The last gear of a robot's torch rotation. It turns a hollow flange and also holds that flange's bearing in place. Datum: top face of the bearing's inner ring, z = 0, upwards positive.

- Flange: 70 mm across up to a shoulder at z = 6, then 50 mm. In the shoulder are six M4 threads, 8 mm deep, on a 60 mm circle.
- Bearing inner ring: 70 mm bore, 85 mm outside. It must be clamped down from above.
- Pinion: module 1, 17 teeth, profile shift +0.4, axis 51 mm away, teeth from z = 8 to 21.5.
- Room: a bore of 94 mm, with a seal above z = 23.
- Torque 40 N m at peak; speed 483°/s. Play here shows at the welding wire.
- Runs in grease. 400 a year.

With 17 teeth on the pinion and 51 mm between the axes, the gear has 85 teeth. Its shift of −0.4 answers the pinion's +0.4 and keeps that distance. The tip circle is 86.2 mm, well inside the 94 mm bore.

The tooth force is 40 / 0.0425 = 940 N. Over a 12 mm face that bends the teeth to about 180 MPa, moderate for case-hardened 16MnCr5. The gear is turned from tube, hobbed and hardened. Hardening distorts it, and the skirt's bore has only 0.02 mm of play on the flange, so bore and end face are then hard-turned to size. Last, the flanks are ground true to that bore, since play matters.

- A skirt 78 mm across reaches down to the inner ring and centres on the 70 mm flange.
- The web stops 0.2 mm above the flange's shoulder, so the screws press on the bearing.
- Six M4 screws at about 6 kN each hold some 200 N m by friction, so no key is needed.
- The screw heads lie in a 68 mm recess, 5 mm deep, below the seal.

The part in CadQuery (millimetres):

```python
"""Ring gear. The brief's datum, the top face of the bearing's inner ring, lies at z = -86 here; up is positive."""

import math
import cadquery as cq

LEAD = 0.5  # lead-in chamfer of bores and shaft ends
PILOT_PLAY = 0.02  # the skirt's bore is so much wider than the flange on which it centres
NIP = 0.2  # gap that lets screws clamp a piece, or that keeps a second shoulder off it
CLEAR = {3: 3.4, 4: 4.5, 5: 5.5, 6: 6.6, 8: 9, 10: 11, 12: 13.5}


def polar(r, angle):
    return (r * math.cos(math.radians(angle)), r * math.sin(math.radians(angle)))


def hob(body, m, n, z0, z1, backlash, shift):
    """Cuts involute tooth gaps, 20 degrees; a tooth stands on +x."""
    pitch, base = m * n / 2, m * n / 2 * math.cos(math.radians(20))
    root, tip = pitch + (shift - 1.25) * m, m * (n + 2 + 2 * shift) / 2 + 0.2
    thick = m * (math.pi / 2 + 2 * shift * math.tan(math.radians(20))) - backlash

    def roll(r):
        a = math.acos(base / r)
        return math.degrees(math.tan(a) - a)

    def half(r):
        return math.degrees(thick / 2 / pitch) + roll(pitch) - roll(r)

    radii = [root + (tip - root) * (k / 6) ** 1.5 for k in range(7)]
    right, left = [[polar(r, way * (180 / n - half(r))) for r in radii] for way in (1, -1)]
    gap = (
        cq.Workplane("XY", origin=(0, 0, z0))
        .moveTo(*right[0])
        .spline(right[1:], includeCurrent=True)
        .lineTo(*left[-1])
        .spline(left[-2::-1], includeCurrent=True)
        .close()
        .extrude(z1 - z0)
    )
    gaps = [gap.val().rotate((0, 0, 0), (0, 0, 1), (k + 0.5) * 360 / n) for k in range(n)]
    return body.cut(cq.Compound.makeCompound(gaps))


J6_MODULE = 1
J6_WHEEL_TEETH = 85
J6_BEARING = (70, 100, 13)
J6_BACKLASH = 0.005
J6_SHIFT = 0.4  # thickens the pinion's teeth, and leaves their roots above its journal
RING_PCD = 60
RING_SCREW_Z = -70
BOTTOM, TEETH_Z, TOP = -86, -77, -65
SHOULDER_Z = NIP - 80

skirt_r = 78 / 2
tip_r = J6_MODULE * (J6_WHEEL_TEETH + 2 - 2 * J6_SHIFT) / 2
pilot_r = (J6_BEARING[0] + PILOT_PLAY) / 2
bore_r = 51 / 2
recess_r = 68 / 2

# (radius, z) up the outside, then down the bore
profile = [
    (skirt_r - LEAD, BOTTOM),
    (skirt_r, BOTTOM + LEAD),
    (skirt_r, TEETH_Z),
    (tip_r - LEAD, TEETH_Z),
    (tip_r, TEETH_Z + LEAD),
    (tip_r, TOP - LEAD),
    (tip_r - LEAD, TOP),
    (recess_r + LEAD, TOP),
    (recess_r, TOP - LEAD),
    (recess_r, RING_SCREW_Z),
    (bore_r + LEAD, RING_SCREW_Z),
    (bore_r, RING_SCREW_Z - LEAD),
    (bore_r, SHOULDER_Z + LEAD),
    (bore_r + LEAD, SHOULDER_Z),
    (pilot_r, SHOULDER_Z),
    (pilot_r, BOTTOM + LEAD),
    (pilot_r + LEAD, BOTTOM),
]
piece = cq.Workplane("XZ").polyline(profile).close().revolve(360, (0, 0, 0), (0, 1, 0))

piece = hob(piece, J6_MODULE, J6_WHEEL_TEETH, TEETH_Z, TOP, J6_BACKLASH, -J6_SHIFT)

screw_holes = (
    cq.Workplane("XY", origin=(0, 0, -81))
    .polarArray(RING_PCD / 2, 0, 360, 6)
    .circle(CLEAR[4] / 2)
    .extrude(RING_SCREW_Z + 0.1 + 81)
)
result = piece.cut(screw_holes)
```
